At the front of a bench chiller a fitting ends in a flat face, 16 mm across flats, with an M8x1 thread 13 mm deep. An O-ring of 1.5 mm cord lies round the thread in a recess 12 mm wide and 1.2 mm deep. This part closes it, and users take it out to empty the tank. It may stand at most 7 mm proud of the face, or it would pass the front edge of the case. The liquid is water or glycol, -10 to 40 °C, under about 200 mm of head. Users have ordinary hand tools. Make 2,000 a year.

The seal is in the face, so the plug needs a flat head that seats metal to metal and stops the squeeze at 0.3 mm of the 1.5 mm cord, 20%. A 20 mm head covers the 12 mm recess and the whole face of the fitting. At 4 mm thick it stays 3 mm inside the room allowed.

A hexagon socket lets the key come straight from the front. It is 4 mm across flats and broached 2.5 mm deep over a drilled pilot.

The M8x1 stem is 11 mm long, short of the 13 mm thread, so it can't bottom before the head seats. Its first 2 mm are turned down to 6.6 mm, which lets the thread run out clear of the head. Stainless 303 turns well and, passivated, resists the liquid.

The model, in CadQuery:

```python
"""Drain plug."""

import math
import cadquery as cq

PLUG_D, PLUG_HEAD, PLUG_L, PLUG_KEY, PLUG_THREAD = 20, 4, 11, 4, 8


def turned(*profile):
    """A round body from its outline of (radius, z), end to end."""
    return (
        cq.Workplane("XZ")
        .polyline([(0, profile[0][1]), *profile, (0, profile[-1][1])])
        .close()
        .revolve(360, (0, 0, 0), (0, 1, 0))
    )


def drilled(d, depth):
    """The room that a twist drill leaves, down from z = 0."""
    tip = d / 2 / math.tan(math.radians(59))
    return (
        cq.Workplane("XZ")
        .polyline([(0, 0), (d / 2, 0), (d / 2, -depth), (0, -depth - tip)])
        .close()
        .revolve(360, (0, 0, 0), (0, 1, 0))
    )


PLUG_PROFILE = [(PLUG_D / 2 - 0.3, -PLUG_HEAD), (PLUG_D / 2, 0.3 - PLUG_HEAD), (PLUG_D / 2, 0), (PLUG_THREAD / 2, 0),
                (PLUG_THREAD / 2, PLUG_L - 0.7), (PLUG_THREAD / 2 - 0.7, PLUG_L)]
PLUG_SOCKET, PLUG_PILOT, PLUG_NECK, PLUG_RELIEF = 2.5, (4.1, 3), 6.6, 2

relief = cq.Workplane("XY").circle(PLUG_THREAD / 2).circle(PLUG_NECK / 2).extrude(PLUG_RELIEF)
pilot = drilled(*PLUG_PILOT).rotate((0, 0, 0), (1, 0, 0), 180).translate((0, 0, -PLUG_HEAD))
socket = (
    cq.Workplane("XY", origin=(0, 0, -PLUG_HEAD))
    .polygon(6, PLUG_KEY / math.cos(math.radians(30)))
    .extrude(PLUG_SOCKET)
)

plug = turned(*PLUG_PROFILE)  # M8 x 1
plug = plug.cut(relief).cut(pilot).cut(socket)

result = plug
```
